Between the motor of a small drone and its pod, this part carries the motor, sets its direction and fairs the one into the other. The motor's aluminium mount enters the front with a spigot 39.9 mm across and 12 mm long, threaded for four radial M3 screws 6 mm behind the front face, under a 48 mm motor; the pod's opening is about 63 mm wide and 100 mm tall, on a plane that leans back 44° from upright through a point 114 mm behind the front face and 21 mm below the motor's axis, and offers a socket 8 mm deep, set 10 mm inside that outline. Three 4.5 mm leads, one thin one and cooling air pass through. The motor pulls 45 N and twists with 1.2 N·m, and on landing its 0.42 kg, centred about 55 mm ahead of the cone's thin wall, weighs 30 times as much; 30 are needed yearly.

Landing is the hardest case: 0.42 kg at 30 g is 124 N, and 55 mm of lever makes 6.8 N·m where the wall begins. A ring of 44 mm outside and 41 mm inside has 2,060 mm³, so the stress is 3.3 MPa. A 1.5 mm wall is ample, and the section only grows from there.

The front is solid round a 40.2 mm bore that takes the mount's spigot. Behind it the bore narrows to 33 mm, which stops nothing but leaves leads and air a clear way. Four 7.5 mm pads give the radial screws flat seats.

At the pod, a spigot 8 mm long with 0.2 mm of clearance enters the socket. It aligns the thrust line while the glue sets. A 2 mm flange joins it to the outer skin and gives the bond its face.

The shape changes from a circle to the pod's leaning outline, with a hollow flare. PA12 powder printing makes that, flange and spigot included, without a mould.

CAD program (FreeCAD, mm):

```python
"""Nose cone. x runs to the aircraft's left, y aft and z up; the front face lies at y = 122, and the motor's axis at x = 0, z = 163."""

import math
import FreeCAD as App
import Part
from FreeCAD import Vector

BOND = 0.3
SEAM = 0.2
PRINT_WALL = 1.5
POD_ROWS = [(208, 18, 66, 100, 108, 0, 0), (208, 31, 38, 88, 137, 0, 0.8), (230, 45, 14, 60, 176, 0, 1), (270, 55, 0, 35, 187, 0, 1), (335, 57, -2, 30, 187, 0, 1), (400, 57, -2, 30, 187, 0, 1),
            (465, 56, -2, 30, 188, 0, 1), (510, 55, 1, 30, 190, 0, 1), (545, 53, 4, 44, 192, 0, 1), (590, 51, 6, 44, 194, 0.03, 1), (660, 49, 10, 44, 196, 0.1, 1), (740, 47, 13, 44, 196, 0.35, 1),
            (798, 46, 15, 44, 196, 0.54, 1), (818, 46, 15, 44, 196, 0.56, 1), (827, 45, 16, 44, 195, 0.56, 1), (828, 37, 24, 48, 187, 0.56, 1)]
POD_LEAN_Z, POD_DRAFT = 51, 0.05
NOSE_Y, NOSE_Z, NOSE_LEAN = 236, 142, 44  # the crease between pod and cone
NOSE_MOUTH = 10
NOSE_SPIGOT = 8
THRUST_Z = 163
MOTOR_Y = 112
MOUNT_SKIRT = 10
MOUNT_SPIGOT = 12
MOUNT_D = 39.9
MOUNT_BORE = 33
CONE_D, CONE_SCREW_R = 44, 24.5
MOTOR = App.Placement(Vector(0, MOTOR_Y, THRUST_Z), App.Rotation(Vector(1, 0, 0), 90))
NOSE = App.Placement(Vector(0, NOSE_Y, NOSE_Z), App.Rotation(Vector(1, 0, 0), 90 - NOSE_LEAN))


def slab(x0, x1, y0, y1, z0, z1):
    return Part.makeBox(x1 - x0, y1 - y0, z1 - z0, Vector(x0, y0, z0))


def bar(d, start, end):
    way = Vector(*end) - Vector(*start)
    return Part.makeCylinder(d / 2, way.Length, Vector(*start), way)


def bezier(poles, t):
    n = len(poles) - 1
    return [sum(math.comb(n, i) * (1 - t) ** (n - i) * t**i * p[k] for i, p in enumerate(poles)) for k in range(len(poles[0]))]


def faired(rows, s):
    """The row at s on the cubic B-spline that these rows control."""
    k = min(int(s), len(rows) - 2)
    u = s - k
    rows = [[2 * a - b for a, b in zip(*rows[:2])], *rows, [2 * b - a for a, b in zip(*rows[-2:])]]
    weights = ((1 - u) ** 3, 3 * u**3 - 6 * u**2 + 4, -3 * u**3 + 3 * u**2 + 3 * u + 1, u**3)
    return [sum(f * v for f, v in zip(weights, column)) / 6 for column in zip(*rows[k:k + 4])]


def fair(points):
    curve = Part.BSplineCurve()
    curve.interpolate(Points=points, Parameters=[float(k) for k in range(len(points))])
    return curve.toShape()


def closed(*edges):
    """The edges in a ring, with a straight line from the last back to the first."""
    start = edges[0].valueAt(edges[0].FirstParameter)
    end = edges[-1].valueAt(edges[-1].LastParameter)
    return Part.Wire([*edges, Part.makeLine(end, start)])


LAST_ROW = len(POD_ROWS) - 1
AROUND = {"belly": 5, "side": 8}  # steps from keel to chine, and from chine to top


def pod_point(s, flank, t):
    """A point of the pod's outside: s counts the rows, t runs up its belly or its side."""
    y, w, keel, chine, top, lean, sharp = faired(POD_ROWS, s)
    poles = {"belly": [(0, keel), (0.38 * w, keel + 0.02 * w), ((1 - 0.26 * sharp) * w, chine - 0.52 * (chine - keel)), (w, chine)],
             "side": [(w, chine), (w, chine + 0.16 * (top - chine)), (0.97 * w, chine + 0.62 * (top - chine)), (0.6 * w, top - 0.035 * w), (0, top)]}
    x, z = bezier(poles[flank], t)
    return Vector(x, y + lean * (z - POD_LEAN_Z) + POD_DRAFT * x * (1 - 2 * s / LAST_ROW), z)


def pod_section(s):
    """Belly and side, which meet at the chine."""
    return closed(*(fair([pod_point(s, flank, k / steps) for k in range(steps + 1)]) for flank, steps in AROUND.items()))


def pod_half():
    """The left half of the pod, solid; its sections stand closer round chin and stern."""
    sections = [pod_section(k / 6) for k in range(6 * LAST_ROW + 1) if k % 2 == 0 or not 6 < k < 6 * (LAST_ROW - 1)]
    return Part.makeLoft(sections, True, False, False, 8)


def pod_reach(pod, start, way):
    """How far the pod's wall is from a point on the centre plane."""
    start = start + Vector(0.01, 0, 0)
    ray = Part.makeLine(start, start + way * 300)
    return min(d for v in ray.common(pod).Vertexes if (d := (v.Point - start).dot(way)) > 1)


def pod_outline(plane, count=28):
    """Points of the pod's half section in a plane whose origin is inside it, from keel to top."""
    pod = pod_half()
    ways = [Vector(0.62 * math.sin(math.pi * k / count), -math.cos(math.pi * k / count), 0).normalize() for k in range(count + 1)]
    return [w * pod_reach(pod, plane.Base, plane.Rotation.multVec(w)) for w in ways]


def both_sides(points):
    """The flat outline whose right half runs through these points."""
    points = [Vector(0 if abs(p.x) < 1e-6 else p.x, p.y, 0) for p in points]
    right, left = Part.BSplineCurve(), Part.BSplineCurve()
    right.interpolate(points)
    left.interpolate([Vector(-p.x, p.y, 0) for p in points[::-1]])
    return Part.Face(Part.Wire([right.toShape(), left.toShape()]))


nose_outline = pod_outline(NOSE, 16)


def nose_mouth(inset, z0, z1):
    """The passage from pod to cone."""
    face = both_sides([p * (1 - (NOSE_MOUTH + inset) / p.Length) for p in nose_outline])
    face.translate(Vector(0, 0, z0))
    return face.extrude(Vector(0, 0, z1 - z0)).transformed(NOSE.toMatrix())


def cone_body(inset):
    """Left half of the cone, from the motor's circle to the crease."""
    crease = [NOSE.multVec(p * (1 - inset * 1.4 / p.Length)) for p in nose_outline]
    y0, r = MOTOR_Y + MOUNT_SKIRT, CONE_D / 2 - inset
    circle = [Vector(r * math.sin(math.pi * k / 16), y0, THRUST_Z - r * math.cos(math.pi * k / 16)) for k in range(17)]
    wires = []
    for along, flare in ((0, 0), (0.25, 0.13), (0.5, 0.36), (0.75, 0.66), (1, 1)):
        points = [Vector(0 if k in (0, 16) else a.x + (b.x - a.x) * flare, a.y + (b.y - a.y) * along, a.z + (b.z - a.z) * flare) for k, (a, b) in enumerate(zip(circle, crease))]
        wires.append(closed(fair(points)))
    return Part.makeLoft(wires, True, False, False, 8)


CONE_SCREWS = [MOTOR * App.Placement(Vector(), App.Rotation(Vector(0, 0, 1), a))
               * App.Placement(Vector(CONE_SCREW_R, 0, -MOUNT_SKIRT - MOUNT_SPIGOT / 2), App.Rotation(Vector(0, 1, 0), 90)) for a in (45, 135, 225, 315)]

y0 = MOTOR_Y + MOUNT_SKIRT
hollow = cone_body(PRINT_WALL).cut([slab(-99, 99, -99, 99, -9, 2).transformed(NOSE.toMatrix()), slab(-99, 99, 0, y0 + MOUNT_SPIGOT + 2, 0, 300)])
half = cone_body(0).cut(hollow)
cone = half.fuse(half.mirror(Vector(0, 0, 0), Vector(1, 0, 0))).removeSplitter()
cone = cone.fuse(nose_mouth(SEAM, -NOSE_SPIGOT, 1)).removeSplitter()  # its spigot sets the thrust line
cone = cone.cut(nose_mouth(SEAM + PRINT_WALL, -NOSE_SPIGOT - 1, 2.5))
cone = cone.fuse([bar(7.5, (0, 0, -4), (0, 0, 0)).transformed(place.toMatrix()) for place in CONE_SCREWS]).removeSplitter()
cone = cone.cut([bar(d, (0, y0 - 1, THRUST_Z), (0, y0 + MOUNT_SPIGOT + past, THRUST_Z)) for d, past in ((MOUNT_D + BOND, 0.4), (MOUNT_BORE, 3))])
cone = cone.cut([bar(d, (0, 0, z), (0, 0, 6)).transformed(place.toMatrix()) for place in CONE_SCREWS for d, z in ((3.4, -8), (6.2, 0))])

result = cone.removeSplitter()
Part.show(result)
```
